Inside a robot's elbow, a 200 W motor hangs on a plate and drives a belt. Positions are from the motor's axis, y toward the driven pulley.
- Motor: 50 mm pilot, four M5 screws on a 70 mm circle at 45°, weight 1.2 kg, peak torque 2 N m.
- Housing: four M4 threads in flat pads at (±32, 80.5) and (±15, −36.5).
- Driven pulley at (0, 57.5). The belt is tensioned by moving the motor 2 mm either way along y.
- A cable bundle, 12.5 × 8.25 mm, passes through at (0, 57.5), and a fitter must see and pluck the belt there.
- Two cable posts, 8 mm hexagons with M5 studs, stand at (−26.5, 57.5) and (0, 79.5).
- 300 a year.

Everything here lies in one plane, so a flat laser-cut plate does the job. I choose 5 mm S235: the M5 screws and posts need threads in the plate itself, and steel holds them better than aluminium at that depth. It is zinc-plated.

The four fixing holes are slots, 4.8 mm wide with 4 mm of travel, so the whole plate slides with the motor and no separate tensioner is needed. The pilot hole is 50.3 mm.

A window 42 mm wide, from y = 33 to 72, passes the cables and shows the belt. It leaves an 11 mm strip on either side, one of which carries a cable post. The plate is 64 mm wide there and spreads to 77 at the top to reach the outer pads. Its lower end narrows to 42 mm round the two close screws.

The motor's holes are drilled and tapped in a jig after cutting, so they stay true to the pilot.

CAD program (CadQuery, mm):

```python
"""J4 motor plate."""

import cadquery as cq

SERVO_PILOT = 50
SERVO_CIRCLE = 70
SERVO_SCREW = 5
SERVO_HOLES = 4
J4_BELT_SPAN = 57.5
PLATE = 5
SLOT_TRAVEL = 4
CLIP_REACH = 22
J4_PLATE_CLIPS = [(-26.5, J4_BELT_SPAN), (0, J4_BELT_SPAN + CLIP_REACH)]
J4_PLATE_SCREW = 4
J4_PLATE_SCREWS = [(-32, 80.5), (32, 80.5), (-15, -36.5), (15, -36.5)]  # from the motor's axis


def mirrored(half):
    """A symmetric outline from its right half, listed from the bottom up."""
    return half + [(-u, *rest) for u, *rest in reversed(half)]


J4_PLATE_WINDOW = (-21, 21, 33, 72, 8)  # for the harness, and to see and pluck the belt

outline = mirrored([(21, -44, 5), (32, -31, 8), (32, 69, 4), (38.5, 76, 4), (38.5, 88.5, 7)])

plate = cq.Workplane("XY").polyline([(u, v) for u, v, r in outline]).close().extrude(PLATE)
for u, v, r in outline:
    plate = plate.edges(cq.selectors.NearestToPointSelector((u, v, PLATE / 2))).fillet(r)

u0, u1, v0, v1, r = J4_PLATE_WINDOW
window = (
    cq.Workplane("XY")
    .center((u0 + u1) / 2, (v0 + v1) / 2)
    .rect(u1 - u0, v1 - v0)
    .extrude(PLATE)
    .edges("|Z")
    .fillet(r)
)

pilot = cq.Workplane("XY").circle((SERVO_PILOT + 0.3) / 2).extrude(PLATE)

slot_width = J4_PLATE_SCREW + 0.8
slots = (
    cq.Workplane("XY")
    .pushPoints(J4_PLATE_SCREWS)
    .slot2D(SLOT_TRAVEL + slot_width, slot_width, 90)
    .extrude(PLATE)
)

motor_taps = (
    cq.Workplane("XY")
    .polarArray(SERVO_CIRCLE / 2, 45, 360, SERVO_HOLES)
    .circle(SERVO_SCREW / 2)
    .extrude(PLATE)
)
clip_taps = cq.Workplane("XY").pushPoints(J4_PLATE_CLIPS).circle(SERVO_SCREW / 2).extrude(PLATE)

result = plate.cut(window).cut(pilot).cut(slots).cut(motor_taps).cut(clip_taps)
```
